An optical read head has to be held beside a steel rail, at each end of a moving bridge. The mount must let a fitter set the head's gap and squareness from above, with everything round it in place.

Datum: the bridge's shoulder x 0, rail toward +x; its seat z 0; y along the rail. The seat reaches to x 30 and has M4 threads at x 10, y ±11. The rail's face is at x 60.

The head is 17 (x) × 36 (y) × 16 high, weighs 18 g, and has M3 threads from above at y ±14. Its centre is at x 50.5 and its top at z 9; its gap to the rail is 1 mm.

A motor bracket stands over the seat. It leaves a slot 46 wide: open upward as far as x 21, then roofed at z 18 as far as x 42. Acceleration reaches 14 m/s². 80 a year.

The head hangs beyond the seat, on the far side of a bracket, while the screws can only be reached in the open part of the slot. That gives a cranked slide, milled from 6061-T6 bar with one step from each side and hard anodised.

The tail, 8 mm thick, lies on the seat from x 2 to 22, where a key reaches both M4 screws. A riser 17 mm high passes under the bracket's roof with 1 mm to spare. From x 41 a tongue, also 8 mm thick, runs out over the head with its underside at z 9.

The tail's holes are 5.5 mm for M4 screws. That gives 0.75 mm of play each way, enough to set the gap and turn the head square; washers cover the large holes. The mount is 40 mm wide in the 46 mm slot, so it has room to move. With an 18 g head, stiffness is no concern.

CAD program (build123d, mm):

```python
"""Head mount. A cranked slide. Origin at the bridge's shoulder, on its seat; the rail is toward +x. Its tail is clamped to the bridge in the bracket's notch, where a key reaches it from above."""

from build123d import *

UP = (0, 0, 1)
DOWN = (0, 0, -1)
BOTH = (-1, 1)
CLEARANCE = {3: 3.4, 4: 4.5, 5: 5.5, 6: 6.6, 10: 11}
RAIL_IN = 400
GANTRY_SCALE_H = 73
HEAD_W = 17
HEAD_T = 16
HEAD_GAP = 1
HEAD_SCREW = 14
MOUNT_L, MOUNT_T, MOUNT_CLEAR, MOUNT_SCREW_Y, MOUNT_HOLE = 40, 8, 1, 11, 5.5  # the wide holes let each gantry head be set to its scale
STEP_X, STEP_H = 340, 72
NOTCH_DEPTH = 21
BRACKET_SCREW_X = 10
MOUNT_HEAD_X, MOUNT_HEAD_Z = RAIL_IN - HEAD_GAP - HEAD_W / 2 - STEP_X, GANTRY_SCALE_H + HEAD_T / 2 - STEP_H
MOUNT_ENDS = (2 * MOUNT_CLEAR, MOUNT_HEAD_X + HEAD_W / 2 - MOUNT_CLEAR)
MOUNT_RISER = (NOTCH_DEPTH + MOUNT_CLEAR, MOUNT_HEAD_X - HEAD_W / 2 - MOUNT_CLEAR)


def facing(point, way):
    """A place whose z axis points along way."""
    return Location(Plane(point, z_dir=way))


def block(xs, ys, zs, mode=Mode.ADD):
    with Locations((sum(xs) / 2, sum(ys) / 2, sum(zs) / 2)):
        Box(abs(xs[1] - xs[0]), abs(ys[1] - ys[0]), abs(zs[1] - zs[0]), mode=mode)


def step_drill(*steps):
    """The room of a stepped hole along +z, from (diameter, depth) of each step, the widest first."""
    corners, z = [(0, 0, 0)], 0
    for d, depth in steps:
        corners += [(d / 2, 0, z), (d / 2, 0, depth)]
        z = depth
    return Solid.revolve(Face(Wire.make_polygon([*corners, (0, 0, z)])), 360, Axis.Z)


def stepped(mouths, way, *steps):
    with Locations(*[facing(mouth, way) for mouth in mouths]):
        add(step_drill(*steps), mode=Mode.SUBTRACT)


def drilled(mouths, way, d, depth):
    stepped(mouths, way, (d, depth))


top, ys = MOUNT_HEAD_Z + MOUNT_T, (-MOUNT_L / 2, MOUNT_L / 2)
with BuildPart() as mount:
    block(MOUNT_ENDS, ys, (0, top))
    block((0, MOUNT_RISER[0]), ys, (MOUNT_T, top), Mode.SUBTRACT)
    block((MOUNT_RISER[1], MOUNT_ENDS[1]), ys, (0, MOUNT_HEAD_Z), Mode.SUBTRACT)
    drilled([(BRACKET_SCREW_X, j * MOUNT_SCREW_Y, 0) for j in BOTH], UP, MOUNT_HOLE, MOUNT_T)
    drilled([(MOUNT_HEAD_X, j * HEAD_SCREW, top) for j in BOTH], DOWN, CLEARANCE[3], MOUNT_T)

result = mount.part
```
